Inside a small screw terminal, a wire from outside has to meet a lead that is soldered on below. Design the piece between them.

Take the middle of the clamp cage's floor as datum. The cage is fixed, 6 mm long from front to back, with 4.4 mm between its walls. The outside wire enters from the front and lies on your piece; an M3 screw presses it down with about 670 N. Behind the cage a housing wall stands 6 mm from the datum. Your piece goes in from below, before the cage, which then slides in from the front with its floor under your piece. The slot for it runs forward from this wall, about 6 mm wide for the first 1.8 mm and 3.8 mm wide beyond. The housing's underside is 4.4 mm below the datum. One or two flexible leads, up to 1.5 mm² each, are soldered on below that, with room for the iron.

Current is 4.8 A at most, in cabinet air of 40 °C. There are twelve in each transformer, so 36,000 a year.

An L does it: one leg flat on the cage's floor under the wire, the other down through the slot to the solder joint. Brass C260 conducts, takes solder and bends cold. It is blanked, bent once and tinned.

The strip is 3.4 mm wide, which leaves 0.2 mm a side in the narrow part of the slot as the lug goes in, and 0.5 mm in the cage. At 1.52 mm thick its section is 5.2 mm², so 4.8 A is under 1 A/mm².

The upright leg stands 5 mm behind the datum. Its 1.25 mm inside bend ends just at the cage's rear edge, so the top leg lies flat on the whole floor and the screw's force goes straight through. The housing wall is about 0.3 mm behind the leg and keeps the lug from backing out. Below, 4.5 mm of the leg stands clear of the housing for the leads.

The model, in OpenSCAD:

```openscad
// Solder lug. y runs forward, and z up from the housing's underside.
// The datum, the middle of the cage's floor, lies at y = 12.5, z = 4.41.

$fn = 96;

SMALL_LENGTH = 6;
SMALL_T = 1.21;
MOUTH_Z = 3.2;
BLOCK_CLAMP_Y = 12.5;
LUG_W = 3.4;
LUG_T = 1.52;
LUG_AT = 7.5;
LUG_END = -4.5;
LUG_R = 1.25;
LUG_TOP = MOUTH_Z + SMALL_T + LUG_T;
LUG_TIP = BLOCK_CLAMP_Y + SMALL_LENGTH / 2;

// Points of an arc about c, from angle a to angle b.
function arc(c, r, a, b, n = $fn / 4) =
    [for (i = [0 : n]) c + r * [cos(a + (b - a) * i / n), sin(a + (b - a) * i / n)]];

// Section of the strip: up from the tail, then bent over to the tip.
module lug_section() {
    bend = [LUG_AT + LUG_T / 2 + LUG_R, LUG_TOP - LUG_T - LUG_R];
    polygon(concat(
        [[LUG_AT - LUG_T / 2, LUG_END]],
        arc(bend, LUG_R + LUG_T, 180, 90),
        [[LUG_TIP, LUG_TOP], [LUG_TIP, LUG_TOP - LUG_T]],
        arc(bend, LUG_R, 90, 180),
        [[LUG_AT + LUG_T / 2, LUG_END]]
    ));
}

module lug() {
    rotate([90, 0, 90])
        linear_extrude(height = LUG_W, center = true)
            lug_section();
}

lug();
```
